- The straight member between the shoulder swing axis and the elbow axis of a robot arm; the axes are parallel, 295 mm apart.
- Shoulder seat: starts 47 mm from the shoulder axis. M8 screws at 70 and 110 mm enter the lower face and one side face, on their centrelines.
- Elbow seat: starts 74 mm short of the elbow axis. M8 screws at 171 and 211 mm from the shoulder axis enter the upper face and the same side face.
- The seats are 40 mm apart in height, and the shoulder seat is 40.3 mm wide.
- Loads: 97 N m bending from the outstretched arm, 229 N m peak from the shoulder drive.
- Black finish, indoor use.
- Yearly need: 4.

Screws have to enter three faces on their centrelines, and the seats ask for a 40 mm square. A 40 × 40 slot profile has a slot in every face, so slot nuts take all eight M8 screws and the bar needs no drilling.

The length is what remains between the seats: 295 − 47 − 74 = 174 mm, sawn square, because both ends butt against their seats.

The section's second moment of area is about 100,000 mm⁴, so its modulus is 5,000 mm³. Bending of 97 N m gives 19 MPa. The shoulder drive's peak of 229 N m bends the bar sideways and gives 46 MPa. The two add up at a corner to 65 MPa, well below the yield strength of 6063-T6, about 170 MPa.

Both side screw pairs share one slot. Their nuts are 60 mm long and lie 41 mm apart, so they don't meet. The bar is anodised black after sawing.

The model, in FreeCAD:

```python
"""Upper arm. x runs along the bar's centreline toward the elbow, from its shoulder end, 47 mm from the shoulder axis; z is up."""

import FreeCAD as App
import Part
from FreeCAD import Vector

TAP_DRILL = {2.5: 2.05, 3: 2.5, 4: 3.3, 5: 4.2, 6: 5, 8: 6.8, 10: 8.5}
PROFILE = 40
PROFILE_ROUND = 3
SLOT_LIP = 4.3
UPPER_ARM = 295
LINK_START = 47
UPPER_ARM_END = 74
UPPER_ARM_L = UPPER_ARM - LINK_START - UPPER_ARM_END
ABOUT_X = Vector(1, 0, 0)


def slotted(size, centres, slot):
    """The outline of a square slot profile; slot is half a T-slot as (across, depth)."""
    side = [Vector(0, size / 2, -size / 2)]
    for c in centres:
        side += [Vector(0, size / 2 - d, c - w) for w, d in slot]
        side += [Vector(0, size / 2 - d, c + w) for w, d in reversed(slot)]
    return [App.Rotation(ABOUT_X, 90 * k).multVec(p) for k in range(4) for p in side]


PROFILE_SECTION = slotted(PROFILE, [0], [(4.1, 0), (4.1, SLOT_LIP), (10.2, SLOT_LIP), (10.2, 8.4), (6.4, 12.2)])
PROFILE_VOIDS = [(y, z) for y in (-15, 15) for z in (-15, 15)]
VOID = 6.4
PROFILE_CORE = TAP_DRILL[8]
length = UPPER_ARM_L

section = Part.Face(Part.makePolygon(PROFILE_SECTION + PROFILE_SECTION[:1]))
bar = section.extrude(ABOUT_X * length)

# the four long outer corners
corners = [
    e for e in bar.Edges
    if abs(abs(e.CenterOfMass.y) - PROFILE / 2) < 0.01 and abs(abs(e.CenterOfMass.z) - PROFILE / 2) < 0.01
]
bar = bar.makeFillet(PROFILE_ROUND, corners)

for y, z in PROFILE_VOIDS:
    bar = bar.cut(Part.makeBox(length, VOID, VOID, Vector(0, y - VOID / 2, z - VOID / 2)))
bar = bar.cut(Part.makeCylinder(PROFILE_CORE / 2, length, Vector(0, 0, 0), ABOUT_X))

result = bar
Part.show(result)
```
